At the end of a beam a cable tray is carried by a flat arm that sticks out sideways. A small bracket has to hold this arm to the beam's upright end plate.

- The arm is a steel bar 50.8 mm wide and 12.7 mm thick. It lies level, one long edge against the end plate, and is welded to the bracket.
- The end plate has two M8 threads, one above the other, 25.8 and 65.8 mm below the arm's underside.
- The tray's middle lies 279 mm sideways from these threads and weighs on the arm with 200 N.
- The joint must come apart with a spanner from the front.
- Wet stone dust; 30 a year.

The bracket needs one face against the end plate and another that stands forward under the arm. A length of 44.45 mm angle, 4.76 mm thick, has both, and costs one saw cut and two holes. It stands upright and is 82.8 mm long, so its sawn top carries the arm and its lower end reaches 17 mm past the lower bolt.

The free leg sits on the tray's side, 27 mm from the bolts, and runs out under most of the arm's width. The weld thus follows an L, which resists tilting both sideways and forward.

The tray's 200 N at 279 mm turn the bracket with 56 N m. The two bolts, 40 mm apart, answer with 1.4 kN each, which is little for M8. The 9 mm holes leave a millimetre to level the arm. S235 welds readily to the bar.

The part in OpenSCAD (millimetres):

```openscad
/*
Tray foot.

Its lower end lies on z = 0 and the arm's underside on its top, at z = 82.8. The end plate is at y = 0 and the free leg stands out toward +y, so FRONT points at the plate here.
BEAM_Z, TRAY_FOOT_Z and the bolts' heights count from the floor.
*/

$fn = 96;
eps = 0.01;

T5 = 4.76;
BEAM_Z = 1870;
TUBE = 177.8;
TUBE_TOP = BEAM_Z + TUBE;
TRAY_FOOT = 44.45;
TRAY_FOOT_X = 368;
TRAY_FOOT_Z = 1965;
TRAY_FOOT_BOLTS = [for (z = [1982, 2022]) [TRAY_FOOT_X - 27, z]];
TRAY_FOOT_HOLE = 9;

module angle_outline(leg, wall) {
    polygon([[0, 0], [leg, 0], [leg, wall], [wall, wall], [wall, leg], [0, leg]]);
}

difference() {
    linear_extrude(height = TUBE_TOP - TRAY_FOOT_Z)
        angle_outline(TRAY_FOOT, T5);
    for (p = TRAY_FOOT_BOLTS)
        translate([TRAY_FOOT_X - p[0], -eps, p[1] - TRAY_FOOT_Z])
            rotate([-90, 0, 0])
                cylinder(d = TRAY_FOOT_HOLE, h = T5 + 2 * eps);
}
```
